The base of a benchtop centrifuge carries every unit inside; a plastic housing drops over it. Datum, mm: x right, y back, z up from the bench.
- Feet, 20 high, M6: (±121.5, −176), (±121.5, 134).
- Spindle axis (0, 20). Round it at 30°, 150° and 270°: M6 motor posts, radius 60; M4 bowl posts, 95; guard legs, 113.5, two M4 15 apart.
- Lock post, M4: (25, −141), (43, −141); pulls up 370 N.
- M3 patterns: supply 77 x 117 about (−66, −88.5); board 78 x 126 about (92, −28); resistor (46.2, 132.7), (85.8, 111.3).
- Two M4 earth studs.
- Air chimney, 28 across: (0, 112). Switch, 22 x 19.2: (−119, 10).
- Rear inlet, 27.5 x 32: x −60, z 56; screws 40 apart.
- M4 hinge screws: x ±69.5, ±95.5; z 195, 213.
- Housing inside: x ±142.5, y −190 to 160; sides and rear lean in 1.3°. Side screws: y −47, 104; z 28. Deck ribs end at z 220.5. Rear open to z 180.
- Air enters, spills drain, fingers stay out.
- 2,000 a year.

One sheet of 2 mm S235, laser cut, folded and powder coated, makes floor and rear wall together. A casting would need a tool and machined faces for the same mounting points.

The rear wall runs the full width and rises to z 220.5. The deck's ribs land on its top edge and the hinges screw into it, so both loads reach steel instead of the plastic housing. It also closes the housing's open rear. Returns 14 mm deep stiffen its two upright edges.

The front and side flanges stand 16 mm high. They are bent to 91.3°, to follow the housing's lean, and the side ones lie 0.5 mm inside its walls at the screws. The side flanges' screw holes sit 8 mm above the underside, clear of the bend, which ends at 4 mm.

Eight slots under the motor let air in. Five more near the lock also drain it. At 4 mm wide they keep fingers out. The chimney passes through a 31 mm hole without touching.

The part in build123d (millimetres):

```python
"""Base."""

from math import cos, radians, tan
from build123d import *

CUT = Mode.SUBTRACT
WALL = 3
DRAFT = 1.3
LEAN = tan(radians(DRAFT))
INSIDE_R = WALL / 2  # the mouldings' inside corners
HALF_W = 145.5
Y_REAR = 163
Y_PLINTH = -193
Z_BASE = 20
Z_DECK = 225
RIGHT = Plane((HALF_W, 0, Z_BASE), (0, 1, 0), (1, 0, LEAN))
LEFT = Plane((-HALF_W, 0, Z_BASE), (0, -1, 0), (-1, 0, LEAN))
REAR = Plane((0, Y_REAR, Z_BASE), (-1, 0, 0), (0, 1, LEAN))
SIDE_SCREWS = [side.location * Pos(s * y, 8) for side, s in ((RIGHT, 1), (LEFT, -1)) for y in (-47, 104)]
Y_AXIS = 20
AXIS = Pos(0, Y_AXIS)
X_SLOT = 37
Y_LOCK = -131
HINGE_PITCH = 165
LEAF_T = 4
Z_HINGE = 231
HINGE_OUT = 8
Y_HINGE = Y_REAR - (Z_HINGE - Z_BASE) * LEAN + HINGE_OUT
HINGES = [Pos(s * HINGE_PITCH / 2, Y_HINGE, Z_HINGE) for s in (-1, 1)]
WALL_LEAF_HOLES = [Location((x, LEAF_T - HINGE_OUT, z), (-90, 0, 0)) for x in (-13, 13) for z in (-18, -36)]
HINGE_SCREWS = [hinge * Rot(DRAFT, 0, 0) * hole for hinge in HINGES for hole in WALL_LEAF_HOLES]
LOCK = Location((X_SLOT - 4, Y_LOCK, 172), (90, 0, 0))
THICK = 3
LOCK_FEET = [Pos(LOCK.position.X + x, Y_LOCK - 10) for x in (-8, 10)]
VENT = Pos(0, 92)
VENT_D = 25
RING_R = 128.5
THIRDS = [AXIS * Rot(0, 0, a) for a in (30, 150, 270)]
POSTS = [third * Pos(95, 0) for third in THIRDS]
LEG_HOLES = [Pos(RING_R - 15, y) for y in (-7.5, 7.5)]
LEG_SCREWS = [third * hole for third in THIRDS for hole in LEG_HOLES]
FEET = [Pos(x, y) for x in (-121.5, 121.5) for y in (-176, 134)]
BASE_T, FLANGE_H, RETURN_L, SIDE_GAP = 2, 12, 10, 0.5
Z_TRAY = Z_BASE + BASE_T
MOUNT_H = 20
MOUNT_POST_H = 25
MOUNTS = [third * Pos(60, 0) for third in THIRDS]
Z_MOTOR = Z_TRAY + MOUNT_POST_H + MOUNT_H + THICK
SUPPLY_AT = Location((-66, -88.5, Z_TRAY), (0, 0, 90))
SUPPLY_HOLES = GridLocations(117, 77, 2, 2).locations
MAIN_AT = Location((92, -28, Z_BASE + 10), (0, 0, 90))
MAIN_HOLES = GridLocations(126, 78, 2, 2).locations
RESISTOR_AT, RESISTOR_HOLES = Location((66, 122, Z_TRAY), (0, 0, -90)), [Pos(-10.7, -19.8), Pos(10.7, 19.8)]
INLET, INLET_CUT, INLET_PITCH = REAR.location * Pos(60, 36, -WALL), (27.5, 32), 40
INLET_SCREWS = [INLET * Pos(s * INLET_PITCH / 2, 0) for s in (-1, 1)]
FLANGE_HOLES = [screw * Pos(0, 0, -WALL - SIDE_GAP) for screw in SIDE_SCREWS] + INLET_SCREWS
ROCKER, ROCKER_CUT = Location((-119, 10, Z_BASE), (180, 0, 90)), (19.2, 22)
BOND = Pos(-20, 52)  # on the motor plate, which its rubber mounts insulate
EARTHS = [Pos(-35, 95, Z_TRAY), Pos(-66, 96, Z_TRAY), AXIS * BOND * Pos(0, 0, Z_MOTOR)]  # the first takes the incoming earth alone
VENT_SLOT = (40, 4)  # their outer edges are broken 0.3, as fingers meet them in lifting
BASE_VENTS = [Pos(x, Y_AXIS) for x in range(-35, 36, 10)] + [Pos(x, -152) for x in range(62, 103, 10)]  # the front ones also drain the lock


def flange(at, outward, width, length, t, angle=90, up=(0, 0, 1)):
    """A flange of sheet t, bent up at radius t; at is the middle of the flat's edge, on its underside."""
    edge = Plane(at, Vector(up).cross(Vector(outward)), outward)
    bend = Axis(edge.origin + edge.y_dir * 2 * t, -edge.x_dir)
    with BuildPart() as bent:
        with BuildSketch(edge) as section:
            Rectangle(width, t, align=(Align.CENTER, Align.MIN))
        revolve(axis=bend, revolution_arc=angle)
        extrude((edge * section.sketch_local).face().rotate(bend, angle), length)
    return bent.part


def base_holes():
    """The plain holes in the base's floor, by diameter."""
    return {8.7: FEET, 6.6: MOUNTS, 5: LEG_SCREWS + LOCK_FEET, 4.5: POSTS, 4.2: [MAIN_AT * hole for hole in MAIN_HOLES] + [RESISTOR_AT * hole for hole in RESISTOR_HOLES],
            4: EARTHS[:2], 3.4: [SUPPLY_AT * hole for hole in SUPPLY_HOLES], VENT_D + 6: [AXIS * VENT]}


def rear_wall(half, tall):
    """It narrows with the housing, and its returns lap the housing's sides."""
    with BuildPart() as wall:
        with BuildSketch():
            Trapezoid(2 * half, tall, 90 - DRAFT, align=(Align.CENTER, Align.MIN))
        extrude(amount=BASE_T)
        for s in (-1, 1):
            add(flange((s * (half - tall / 2 * LEAN), tall / 2, 0), (s, LEAN, 0), tall - 4, RETURN_L, BASE_T))
    return wall.part


# A folded tray whose tall rear wall carries the hinges and the inlet; the deck's ribs land on its top edge
reach = WALL + 2 * BASE_T * (1 + LEAN)
half, front, rear = HALF_W - reach - SIDE_GAP, Y_PLINTH + reach + 1, Y_REAR - reach
side = (front + 4, rear - RETURN_L - 6)
with BuildPart() as base:
    with BuildSketch(Plane.XY.offset(Z_BASE)):
        with Locations((0, (front + rear) / 2)):
            Rectangle(2 * half, rear - front)
        with Locations((-half, front), (half, front)):
            Rectangle(8, 8, mode=CUT)  # corner reliefs
        with Locations([(x, side[1] + 1) for x in (-half, half)]):
            Rectangle(2, 2, mode=CUT)  # bend reliefs
        for d, spots in base_holes().items():
            with Locations([(at.position.X, at.position.Y) for at in spots]):
                Circle(d / 2, mode=CUT)
        with Locations(BASE_VENTS):
            SlotOverall(*VENT_SLOT, rotation=90, mode=CUT)
        with Locations((ROCKER.position.X, ROCKER.position.Y)):
            Rectangle(*ROCKER_CUT, rotation=90, mode=CUT)
    extrude(amount=BASE_T)
    for s in (-1, 1):
        add(flange((s * half, sum(side) / 2, Z_BASE), (s, 0, 0), side[1] - side[0], FLANGE_H, BASE_T, 90 + DRAFT))
    add(flange((0, front, Z_BASE), (0, -1, 0), 2 * half - 8, FLANGE_H, BASE_T, 90 + DRAFT))
    add(flange((0, rear, Z_BASE), (0, 1, 0), 2 * half, 1, BASE_T, 90 + DRAFT))
    with Locations(Location((0, rear, Z_BASE + 2 * BASE_T), (90 + DRAFT, 0, 0)) * Pos(0, 1, -2 * BASE_T)):
        add(rear_wall(half, (Z_DECK - INSIDE_R - Z_BASE - reach) / cos(radians(DRAFT)) - 1))
    with Locations(FLANGE_HOLES):
        Hole(2.1, BASE_T + 1)
    with Locations([screw * Pos(0, 0, -LEAF_T - WALL) for screw in HINGE_SCREWS]):
        Hole(2.7, BASE_T + 1)
    with BuildSketch(Plane(INLET)):
        RectangleRounded(*INLET_CUT, 1.5)
    extrude(amount=BASE_T + 1, both=True, mode=CUT)

result = base.part
```
